Three of these stand between the magnet body and the fixed plate of a motor's holding brake. They set the distance between the two and guide the armature, which slides along them.
- Distance from body to plate: 9.9 mm, shared with a 0.5 mm shim that is picked at assembly.
- An M4 screw runs through each and clamps it with about 2.7 kN.
- They stand on a 68.5 mm circle; a disc of 59 mm turns inside it.
- Side load from the armature: 2.75 N m in all, about 27 N each.
- The armature moves 0.2 to 0.4 mm at each stop, next to a live magnet.
- 3,600 a year.

Length comes straight from the gap: 9.9 less the 0.5 mm shim is 9.4 mm. The shim then takes up the tolerances of the whole pack, so the sleeve itself needs no matching.

I turn it from 303 stainless. It is practically non-magnetic, so the magnet does not drag the armature sideways against it, and it will not rust where the armature rubs.

The bore is 4.2 mm, close on the M4 screw. The outside is 6.5 mm, which leaves 19 mm² to carry the clamp load: 2,700 / 19 is about 140 MPa, below yield. At 5 mm outside only 6 mm² would remain, and the sleeve would crush. The disc still passes 1.5 mm away.

The part in CadQuery (millimetres):

```python
"""Guide sleeve."""

import cadquery as cq

BRAKE_GAP = 0.2
ARMATURE_T = 4.7
DISC_T = 2
LINING_T = 1.5
GUIDE_D = 6.5
GUIDE_BORE = 4.2
GAP_SHIM = (4.1, 8, 0.5)  # picked at assembly, to set the gap to 0.2 to 0.25
GUIDE_L = BRAKE_GAP + ARMATURE_T + DISC_T + 2 * LINING_T - GAP_SHIM[2]

result = cq.Workplane("XY").circle(GUIDE_D / 2).circle(GUIDE_BORE / 2).extrude(GUIDE_L)
```
